- Keeps a small camera pressed forward in its housing, without glue, so that it can be changed.
- The camera sits in a channel that opens downward through a ceiling. The channel is 8.9 mm wide and 7.2 mm deep from the camera's seat to its rear wall.
- The camera is 5.2 mm deep. A foam pad on its back, 8 mm square and 1 mm thick, spans 1.3 to 9.3 mm above the ceiling's underside. It should be squeezed by 30%.
- This part goes in last, pushed up by a finger.
- Afterwards two fixed fingers stand under the ceiling, 1.8 mm below it, 6.5 to 9 mm to each side of the middle. They slide in from behind and then reach from 3.9 mm in front of the channel's rear wall to 3.3 mm behind it. They must keep this part up. The camera's flat cable passes between them.
- 300 a year.

The squeezed pad takes 0.7 mm, so the blade must be 7.2 - 5.2 - 0.7 = 1.3 mm thick. Before it enters, only 1.0 mm is free behind the pad. A 1.3 mm edge would catch the foam and peel it, so the tip is 0.7 mm and a ramp 1.5 mm long leads up to full thickness.

The blade is 8 mm wide, like the pad, and 9 mm high. A foot across its lower end stops against the ceiling and gives the finger something to push. It is 17 mm wide, so it reaches over both fixed fingers, and 1.6 mm thick, which leaves 0.2 mm above them.

I print it solid in ABS, lying on its front. Its layers then run along the blade, which would snap easily if printed upright. The ramp rises only 0.6 mm, so I use 0.1 mm layers to give it six steps.

CAD program (build123d, mm):

```python
"""Camera wedge. Slides up behind the camera and squeezes its pad."""

from build123d import *

CAMERA_PAD_W = 8
WEDGE_T, WEDGE_TIP, WEDGE_RAMP, WEDGE_H, WEDGE_FOOT_W, WEDGE_FOOT_L, WEDGE_FOOT_T = 1.3, 0.7, 1.5, 9, 17, 5.6, 1.6


def block(xs, ys, zs, mode=Mode.ADD):
    """A box between two values on each axis."""
    with Locations(tuple(sum(span) / 2 for span in (xs, ys, zs))):
        Box(*(abs(b - a) for a, b in (xs, ys, zs)), mode=mode)


with BuildPart() as wedge:
    block((-WEDGE_FOOT_W / 2, WEDGE_FOOT_W / 2), (0, WEDGE_FOOT_L), (-WEDGE_FOOT_T, 0))
    chamfer(wedge.edges().filter_by(Axis.X).group_by(Axis.Z)[0].sort_by(Axis.Y)[-1], 0.6)
    with BuildSketch(Plane.YZ):
        Polygon((0, 0), (WEDGE_T, 0), (WEDGE_T, WEDGE_H), (WEDGE_T - WEDGE_TIP, WEDGE_H), (0, WEDGE_H - WEDGE_RAMP), align=None)
    extrude(amount=CAMERA_PAD_W / 2, both=True)

result = wedge.part
```
